When a robot's base overruns its travel, an upright steel pin 30 mm in diameter runs into a soft foam block. Left bare, the foam would be cut by the pin. Design what goes between them. The block's face is 60 mm wide and 50 mm high, and the part is bonded to it. Taking the middle of that face as datum, the pin strikes on the upright centre line, touches nearly the full height, and drifts about 3 mm sideways as the foam gives. The peak force is estimated at 28 kN, once in a rare while, and the block is inspected afterwards. There is 6 mm free below the block's face and 10 mm above it. Some grease and dust will reach it. Each robot has two such blocks, so 600 a year.

The pin pushes along a line and the foam wants an even pressure, so the part is a stiff plate that covers the whole face: 60 by 50 mm, laser-cut from 10 mm S235 steel. The corners have a 3 mm radius.

The thickness comes from bending. With 28 kN spread over 60 mm and the pin 3 mm off centre, the longer side is a 33 mm cantilever: 467 N/mm × 33² / 2 = 254 N m. The section modulus is 50 × 10² / 6 = 833 mm³, which gives 305 MPa. That is over the 235 MPa yield, though below the fully plastic moment of 294 N m. I accept a slight set after a full blow, because the block is inspected then anyway. Both faces stay plain for the bond and the pin.

The model, in CadQuery:

```python
"""Buffer shoe. It spreads the stop pin's push over its buffer"""

import cadquery as cq

A1_BUFFER = (60, 50, 75)
SHOE_T = 10

wide, high, _ = A1_BUFFER
shoe = (
    cq.Workplane("XY")
    .rect(wide, high)
    .extrude(SHOE_T)
    .edges("|Z")
    .fillet(3)
)

result = shoe
```
